A servo's last gear stage needs its driving pinion. The pinion also carries the wheel that turns it. Datum: the pinion's axis and the lower edge of the output wheel, z up.

- Output wheel: 41 teeth, module 0.4, 20°, shift -0.3, brass, at 11.4 mm; z 0 to 4.4, and it can lift 0.1 mm. The ratio is 2.56.
- Force at the teeth: 107 N at stall.
- It turns on a fixed, hardened 1.5 mm pin, greased, at up to 133 rpm.
- Below, it rests on another gear's end at z 0. Above, a bush face at z 7.2 must leave 0.2 mm of float.
- Its own wheel has a 5.00 mm bore, lies from z 4.7 to 6.9, and is pressed on from above.
- A neighbouring gear limits the radius to 4.8 mm.
- Yearly need: 50,000.

Sixteen teeth give the ratio. They mesh more often than the wheel's and turn on a hard pin, so the pinion is 16MnCr5, turned, reamed, hobbed and case-hardened. Phosphating helps the teeth to hold grease.

The wheel is a separate piece, because a hob cutting these teeth could not run out against it. The teeth are 4.7 mm long and fill the space up to the wheel, so the output wheel stays fully in mesh when it lifts. A shift of +0.3 matches the wheel's and thickens the roots. The tip diameter is 7.44 mm.

A stub of 5.04 mm, ground after hardening, gives 0.04 mm of interference. The root diameter is 5.64 mm, so a 0.3 mm shoulder remains for the wheel to seat on. The stub is 2.3 mm long and stands 0.1 mm above the wheel as the thrust face. The 1.53 mm bore leaves 0.03 mm for grease, less the little that the press fit closes it.

CAD program (CadQuery, mm):

```python
"""Third pinion, drawn upside down: origin at the shoulder (z 4.7 in the brief), teeth above it and stub below."""

import math
import cadquery as cq

DECK_Z = 25
STAGES = [(0.3, 9, 51, 0.3), (0.3, 10, 50, 0.35), (0.4, 10, 35, 0.35), (0.4, 16, 41, 0.3)]
PRESSURE_ANGLE, BACKLASH = 20, 0.02  # each gear's teeth are this much thin, 0.45 degrees in all at the output, 0.85 with the gears' play on their pins; greased
WHEEL_FACE = [1, 1.4, 2.2, 4.4]
END_FLOAT, OUTPUT_FLOAT, RUN_GAP = 0.2, 0.1, 0.2
PROUD, EDGE = 0.1, 0.1  # a thrust face above the face round it; a broken edge
FIRST_Z = DECK_Z + RUN_GAP
SECOND_Z = FIRST_Z + WHEEL_FACE[0] + END_FLOAT + RUN_GAP
OUTPUT_Z = SECOND_Z + WHEEL_FACE[1] + END_FLOAT + RUN_GAP
THIRD_Z = OUTPUT_Z + WHEEL_FACE[3] + OUTPUT_FLOAT + RUN_GAP
WHEEL_Z = [FIRST_Z, SECOND_Z, THIRD_Z, OUTPUT_Z]  # underside of the wheel of each stage
WHEEL_TOP = [z + face for z, face in zip(WHEEL_Z, WHEEL_FACE)]
GEAR_BORE = 1.53
STUB_D, PRESS = [2.4, 3.2, 5], 0.04  # each compound wheel's bore, and its pinion's interference
BELL_ROOF = 2
TOP_BUSH_Z = WHEEL_TOP[2] + PROUD + END_FLOAT
BELL_TOP_Z = THIRD_Z - END_FLOAT - RUN_GAP
HOOD_TOP = BELL_TOP_Z - BELL_ROOF - PROUD
PINION_Z = [
    (FIRST_Z, WHEEL_TOP[0], OUTPUT_Z),
    (HOOD_TOP, BELL_TOP_Z, TOP_BUSH_Z - END_FLOAT),
    (TOP_BUSH_Z - END_FLOAT, THIRD_Z, OUTPUT_Z),
]


def polar(r, angle):
    return r * math.cos(angle), r * math.sin(angle)


def tip_d(module, teeth, shift):
    return module * (teeth + 2 + 2 * shift)


def pinion_of(stage):
    module, teeth, _, shift = STAGES[stage]
    return module, teeth, shift


def gear_outline(module, teeth, shift):
    """Involute teeth, the first on +x."""
    alpha = math.radians(PRESSURE_ANGLE)
    pitch, tip = module * teeth / 2, tip_d(module, teeth, shift) / 2
    base, root = pitch * math.cos(alpha), tip - 2.25 * module
    involute = lambda a: math.tan(a) - a
    at_pitch = (module * (math.pi / 2 + 2 * shift * math.tan(alpha)) - BACKLASH) / (2 * pitch)
    half = lambda r: at_pitch + involute(alpha) - involute(math.acos(min(base / r, 1)))
    foot = root if base < root + 0.1 * module else base
    middle = (foot + tip) / 2
    step = 2 * math.pi / teeth
    outline = cq.Workplane("XY").moveTo(*polar(root, -half(foot)))
    for k in range(teeth):
        a = k * step
        if foot > root:
            outline = outline.lineTo(*polar(foot, a - half(foot)))
        outline = (
            outline.threePointArc(polar(middle, a - half(middle)), polar(tip, a - half(tip)))
            .threePointArc(polar(tip, a), polar(tip, a + half(tip)))
            .threePointArc(polar(middle, a + half(middle)), polar(foot, a + half(foot)))
        )
        if foot > root:
            outline = outline.lineTo(*polar(root, a + half(foot)))
        outline = outline.threePointArc(polar(root, a + step / 2), polar(root, a + step - half(foot)))
    return outline.close()


def pinion_lengths(gear):
    """Stub and teeth of a compound gear's pinion."""
    end, shoulder, tip = PINION_Z[gear]
    return abs(shoulder - end), abs(tip - shoulder)


gear = 2

stub, face = pinion_lengths(gear)
journal = (
    cq.Workplane("XY")
    .circle((STUB_D[gear] + PRESS) / 2)
    .extrude(-stub)
    .faces("<Z")
    .chamfer(EDGE)
)
bore = cq.Workplane("XY", origin=(0, 0, -stub)).circle(GEAR_BORE / 2).extrude(stub + face)

result = gear_outline(*pinion_of(gear + 1)).extrude(face).union(journal).cut(bore)
```
